A trolley hangs from two profile rails under the roof of a welded box beam. The roof is 6 mm plate and not flat after welding. Each rail needs a true seat.
- Rail: size 25, 23 mm wide, 1,080 mm long, with 18 holes 60 mm apart. Its M6 x 20 screws have 13 mm of rail under their heads.
- The two rails run 104 mm apart and must lie in one plane.
- The load pulls down: up to 3 kN at one rail block when the machine brakes, anywhere along the rail.
- Tools reach the roof's inner face only through the open underside of the beam.
- Milling of work this size is hired, so set-ups count.

The roof can't be the seat: it is warped, and 6 mm is thin for milling and threads. So I weld a flat S235 bar under it for each rail, and cut the seats once all welding is done. Both bars are faced in one set-up through the open underside, which puts them in one plane for a single hire of the mill.

As milled, the pad is 9.6 mm thick. The screws reach 20 - 13 = 7 mm into it, more than their diameter, and the load on a block is spread over neighbouring screws. The pad is 30 mm wide and 1,100 long, which leaves 3.5 mm beside the rail and 10 mm past each end. The eighteen M6 threads follow the rail's pitch of 60 mm.

CAD program (build123d, mm):

```python
"""Reach pad, drawn upside down: the face welded to the roof lies at z = 0, the rail's seat on top."""

from build123d import *

UP = (0, 0, 1)
LOW, HIGH = (Align.CENTER, Align.CENTER, Align.MIN), (Align.CENTER, Align.CENTER, Align.MAX)


def row(pitch, count):
    return [pitch * (k - (count - 1) / 2) for k in range(count)]


RAIL_25 = (23, 22, 16.6, 60, 7, 11, 9)
REACH_RAIL_HOLES = row(RAIL_25[3], 18)
REACH_PAD = (1100, 30, 9.6)  # as milled


def pose(point, z=UP, x=None):
    return Plane(origin=point, x_dir=x, z_dir=z).location


def drill(points, diameter, depth, face=UP):
    """Holes from points on a face that looks the given way."""
    with Locations(*[pose(p, face) for p in points]):
        Cylinder(diameter / 2, depth, align=HIGH, mode=Mode.SUBTRACT)


size = REACH_PAD
holes = REACH_RAIL_HOLES
screw = 6

# the drills run on into the beam's roof behind the pad, where their holes are left out
with BuildPart() as pad:
    Box(*size, align=LOW)
    drill([(x, 0, size[2]) for x in holes], screw, size[2])

result = pad.part
```
